A hydraulic cylinder raises the fork frame of a pallet robot. Its rod eye is pinned between two equal lugs under a bolted plate; this is one of them. Datum: the pin's axis, z up, x along the robot, in mm.

- Pin: 20 diameter.
- Rod eye: 40 in diameter and 25 wide, in a gap of 27 between the lugs.
- The plate's underside lies at z 30, and the lug is welded to it. M10 bolts come through the plate at x ±33, with their axes 34 from the cylinder's middle plane.
- With the cylinder closed, the top of its 50 diameter barrel is at z −36, below the lugs.
- Push: 16.3 kN at the relief pressure, shared by both lugs.
- −30 °C; 120 a year.

The cylinder only pushes, so the load runs from the pin straight up into the plate and the lug works in compression. Each lug takes 8.2 kN. In 12 mm S355 the pin bears at 8,200/(20 × 12) = 34 MPa, and the 40 × 12 mm root sees 17 MPa.

Forty millimetres is also the width of the rod eye, and it leaves 8 mm beside the bolts. The lug ends 20 mm below the pin with its lower corners rounded to 18 mm. That follows the eye and stays 16 mm above the barrel when the cylinder is closed.

It is laser cut as a plain blank with a straight top edge for the weld. The 20 mm hole is reamed through both lugs after welding, because the pin would bind if the two holes were even slightly askew.

CAD program (FreeCAD, mm):

```python
"""Head lug."""

import FreeCAD as App
import Part
from FreeCAD import Vector

LUG_T = 12
TOP_BEAM_Z = 615
CYLINDER_Z = 235
CYLINDER_CLOSED = 335
HEAD_Z = CYLINDER_Z + CYLINDER_CLOSED
HEAD_PLATE = 15


lug = Part.makeBox(
    40, LUG_T, TOP_BEAM_Z - HEAD_PLATE - HEAD_Z + 20, Vector(-20, -LUG_T / 2, -20)
)

# Round the two bottom corners
corners = [
    e for e in lug.Edges
    if abs(e.CenterOfMass.x) > 19.9 and e.CenterOfMass.z < -19.9
]
lug = lug.makeFillet(18, corners)

# Pin hole
lug = lug.cut(Part.makeCylinder(20 / 2, LUG_T + 2, Vector(0, -LUG_T / 2 - 1, 0), Vector(0, 1, 0)))

result = lug
Part.show(result)
```
